- Job: the axle of a free-swinging rod on a balancing robot. It also turns an angle encoder.
- Datum: the middle plane of the 32 mm wide block that holds the rod. Right is positive.
- The block has a 6 mm bore and an M4 set screw at 0.
- Two bearings, bore 6 mm, lie from 21 to 26 mm on each side.
- A coupling with a 6 mm bore starts at −33 mm, with an M3 set screw at −37 mm. The slits that let it flex begin at −40.85 mm, and the shaft must stop short of them. The encoder's own shaft ends at −46 mm.
- On the right a closed cap begins at 28 mm.
- A 10 N sideways knock at the rod's tip, 505 mm above the shaft, must not bend it. Nor must the 255 N that the block puts across it when the rod is knocked against its stops.
- The shaft is pushed in lengthwise, by hand, through parts already in place.
- Indoor air, handled with bare fingers. One a year.

Because the shaft goes in last, through both bearings, it has one diameter throughout and no shoulder. It is ground to 5.99 mm, so it slides by hand without noticeable play.

The sideways knock loads each bearing with 5,050 / 47 = 107 N, and a knock against the stops loads it with 255 / 2 = 128 N. Between the block's face and a bearing's centre lie 7.5 mm, so the bending stress is at most 128 × 7.5 / 21 = 46 MPa. Stainless 303 carries that easily, machines well and does not rust from handling.

The ends lie at −40.5 and 27 mm. That puts 7.5 mm of shaft in the coupling, and leaves 5.5 mm of room before the encoder's shaft and 1 mm before the cap. The coupling is solid for only 7.85 mm, so the shaft stops 0.35 mm short of the slits; with 9 mm in the coupling it would run 1.15 mm into them and hinder their flexing.

Two flats, about 0.5 mm deep, lie under the set screws. The one in the block is 8 mm long; the one in the coupling is 7.5 mm long and runs out at the shaft's end. They stop slip, and they keep screw burrs below the ground surface, so the shaft can be drawn out again. Both face the same way. The ends are chamfered 0.5 mm to enter the bearings.

The model, in FreeCAD:

```python
"""Pivot shaft."""

import FreeCAD as App
import Part
from FreeCAD import Vector

lead_in = 0.5
bearing_slip = 0.01  # comes off a shaft that slides through its bearings (g6)
flat_depth = 0.5
flat_length = 8
pivot_bearing = (6, 13, 5)
pivot_shaft_d, pivot_shaft_ends = pivot_bearing[0] - bearing_slip, (-40.5, 27)  # the left end stops short of the coupling's slits
beam_x = -54
beam_length = 21
beam_screw = 4
pivot_flats = [0, beam_x + beam_length - beam_screw]

left, right = pivot_shaft_ends
shaft = Part.makeCylinder(pivot_shaft_d / 2, right - left, Vector(0, 0, left))
shaft = shaft.makeChamfer(lead_in, [e for e in shaft.Edges if isinstance(e.Curve, Part.Circle)])
for z in pivot_flats:
    corner = Vector(pivot_bearing[0] / 2 - flat_depth, -pivot_bearing[0] / 2, z - flat_length / 2)
    shaft = shaft.cut(Part.makeBox(1, pivot_bearing[0], flat_length, corner))

result = shaft
Part.show(result)
```
